Wanted: the centre of a clockwise drone propeller, 216 mm across, whose two blades fold 105° each way. Users push it on and twist it. 200,000 a year.

Datum: motor axis, top of the motor's cap.
- Shaft 3 mm, up to z 8.6. Spring 5.6 mm wide, seated at z -1.7, 4.8 mm long when fitted.
- The cap is 1.2 mm thick, with three slots at 120°, radius 6.3 to 8.3. From above, each ends counter-clockwise in a 12° pocket out to radius 10.1. The entry, 30° clockwise of the end position, reaches radius 9.25, and 10.1 over its counter-clockwise 12°.
- Windings 3.4 mm under the cap's underside.
- Blades: 99 mm from pivot to tip, roots 8 mm round and 3.2 thick, about 3.4 g each with their centre of mass 50 mm from the axis.
- Rivets 3 mm, grip 6.2, head 4.8, tail 4.5.
- Up to 9,000 rpm, 5 N thrust.
- Must be told apart from the counter-clockwise kind.

A 216 mm propeller with 99 mm blades puts the pivots 9 mm from the axis. The hub is a bar 28 x 9 x 8 mm with a 3.3 mm fork at each end. Head and tail of each rivet are sunk into the cheeks, which leaves 1.5 + 3.3 + 1.4 = 6.2 mm, the rivet's grip.

At 9,000 rpm a blade pulls with 0.0034 kg x 0.05 m x (942 rad/s)² = 151 N. Across a rivet hole the cheeks offer about 24 mm², so the stress is near 6 MPa. Glass-filled nylon carries that easily and can be moulded, with slides for the forks and feet.

Three legs go down through the cap's slots. Their feet are 1.4 mm thick and leave 2 mm above the windings. On each foot a lug out to radius 9.8 rises 0.4 mm into the end pocket, pushed up by the spring, and so locks the twist.

The post between the forks is cut back for the necks of folded blades. Two shallow dashes on top mark the clockwise hub.

The part in FreeCAD (millimetres):

```python
"""CW hub. The axis is the motor's; z counts up from the face that the motor stands on, so the top of its cap, the brief's datum, lies at z = 17.9."""

import math

import FreeCAD as App
import Part
from FreeCAD import Vector

CAP_TOP = 17.9
CAP_T = 1.2
SHAFT_D = 3
HOOKS = (90, 210, 330)
HOOK_HALF = 12.5
SLOT_IN, SLOT_MID, SLOT_STEP, SLOT_OUT = 6.3, 8.3, 9.25, 10.1  # the entry windows are stepped, so the other hand's lugs land on the cap
PROP_SPRING = dict(wire=0.5, outer=5.6, active_coils=3, free_length=7.2, fitted_length=4.8)
HUB_LENGTH, HUB_WIDTH, HUB_Z, HUB_TOP, FORK_Z, FORK_GAP = 28, 9, 19.9, 27.9, 21.8, 3.3
BLADE_PIVOT = 9
ROOT_R = 4
RIVET_D, RIVET_GRIP, RIVET_HEAD, RIVET_TAIL, RIVET_Z = 3, 6.2, 4.8, 4.5, 26.6
HUB_DASH_X, HUB_DASH = 4, (3, 0.7)  # two dashes mark the clockwise hubs


def tan(degrees):
    return math.tan(math.radians(degrees))


def outline(x, size, r, z, inset=0.0):
    """A closed wire round a rectangle centred on (x, 0) with corner radius r, moved inward by inset."""
    r -= inset
    dx, dy = size[0] / 2 - inset - r, size[1] / 2 - inset - r
    corners = []
    for sx, sy, start in ((-1, -1, 180), (1, -1, 270), (1, 1, 0), (-1, 1, 90)):
        angles = [math.radians(start + a) for a in (0, 45, 90)]
        corners.append([Vector(x + sx * dx + r * math.cos(a), sy * dy + r * math.sin(a), z) for a in angles])
    edges = []
    for corner, following in zip(corners, corners[1:] + corners[:1]):
        edges.append(Part.Arc(*corner).toShape())
        edges.append(Part.LineSegment(corner[2], following[0]).toShape())
    return Part.Wire(edges)


def layers(x, size, r, *levels):
    """A solid through the outline at each (height, inset)."""
    return Part.makeLoft([outline(x, size, r, z, inset) for z, inset in levels], True, True)


def peg(d, z0, z1, x=0, draft=0):
    """A boss or hole of diameter d at z0 that tapers toward z1."""
    base, direction = Vector(x, 0, z0), Vector(0, 0, math.copysign(1, z1 - z0))
    height = abs(z1 - z0)
    if not draft:
        return Part.makeCylinder(d / 2, height, base, direction)
    return Part.makeCone(d / 2, d / 2 - height * tan(draft), height, base, direction)


def sector(r0, r1, a0, a1, z0, z1):
    base, up = Vector(0, 0, z0), Vector(0, 0, 1)
    wedge = Part.makeCylinder(r1, z1 - z0, base, up, a1 - a0).rotated(Vector(0, 0, 0), up, a0)
    return wedge.cut(Part.makeCylinder(r0, z1 - z0, base, up))


SPRING_SEAT = CAP_TOP - CAP_T - 0.5
FOOT_Z, DISC_Z, DISC_R = CAP_TOP - CAP_T - 1.4, CAP_TOP + 0.8, SLOT_MID - 0.2


def fork_slot(s):
    """The gap that one blade swings in; the post between the gaps is cut back for the folded blade's neck."""
    x0, x1 = 2.2, HUB_LENGTH / 2 + 1
    sections = []
    for x, out in ((x0, 0), (x1, (x1 - x0) * tan(0.5))):
        y, low, high = 8 + out, FORK_Z - out, FORK_Z + FORK_GAP + out
        corners = [Vector(s * x, -y, low), Vector(s * x, y, low), Vector(s * x, y, high), Vector(s * x, -y, high)]
        sections.append(Part.makePolygon(corners + corners[:1]))
    gap = Part.makeLoft(sections, True, True)

    px, py = BLADE_PIVOT - ROOT_R - 0.4, HUB_WIDTH / 2 + 0.8
    points = [(px, -1.6), (px, 1.6), (2, py), (-2, py), (-px, 1.6), (-px, -1.6), (-2, -py), (2, -py)]
    corners = [Vector(x, y, HUB_Z) for x, y in points]
    post = Part.Face(Part.makePolygon(corners + corners[:1])).extrude(Vector(0, 0, HUB_TOP - HUB_Z))
    post = post.makeFillet(2, [e for e in post.Edges if abs(abs(e.CenterOfMass.y) - 1.6) < 0.001])
    return gap.cut(post)


def plain_hub():
    under = CAP_TOP - CAP_T
    bar = layers(0, (HUB_LENGTH, HUB_WIDTH), HUB_WIDTH / 2 - 0.05, (HUB_Z, 0), (HUB_TOP, 0.1))
    bar = bar.makeFillet(0.5, [e for e in bar.Edges if e.CenterOfMass.z > HUB_TOP - 0.001])
    disc = peg(2 * DISC_R, FOOT_Z, HUB_Z + 0.01).cut(peg(2 * (SLOT_IN + 0.3), FOOT_Z - 1, DISC_Z))
    hub = bar.fuse(disc).removeSplitter()
    hub = hub.cut([sector(SLOT_IN, SLOT_OUT, a + HOOK_HALF, a + 120 - HOOK_HALF, FOOT_Z - 1, DISC_Z) for a in HOOKS])  # leaves three legs
    feet = []
    for a in HOOKS:  # foot, and the lug that rises into the cap's end pocket
        feet.append(sector(SLOT_MID - 0.5, SLOT_STEP - 0.15, a - HOOK_HALF, a + HOOK_HALF, FOOT_Z, under))
        feet.append(sector(SLOT_MID - 0.5, SLOT_OUT - 0.3, a + 2.5, a + HOOK_HALF, FOOT_Z, under + 0.4))
    hub = hub.fuse(feet).removeSplitter()
    hub = hub.cut([fork_slot(1), fork_slot(-1)])
    hub = hub.cut(peg(SHAFT_D + 0.12, DISC_Z - 1, HUB_TOP + 1))
    hub = hub.cut(peg(PROP_SPRING["outer"] + 0.7, DISC_Z - 0.1, SPRING_SEAT + PROP_SPRING["fitted_length"], draft=2))
    for x in (BLADE_PIVOT, -BLADE_PIVOT):
        hub = hub.cut(peg(RIVET_D + 0.1, DISC_Z, HUB_TOP, x))
        hub = hub.cut(peg(RIVET_HEAD + 0.2, RIVET_Z, HUB_TOP + 1, x, -2))
        hub = hub.cut(peg(RIVET_TAIL + 0.15, RIVET_Z - RIVET_GRIP, DISC_Z - 0.1, x, -1))
    return hub.removeSplitter()


hub = plain_hub()
for s in (1, -1):
    hub = hub.cut(layers(s * HUB_DASH_X, HUB_DASH, 0.3, (HUB_TOP - 0.25, 0), (HUB_TOP + 1, -1.25 * tan(5))))

result = hub
Part.show(result)
```
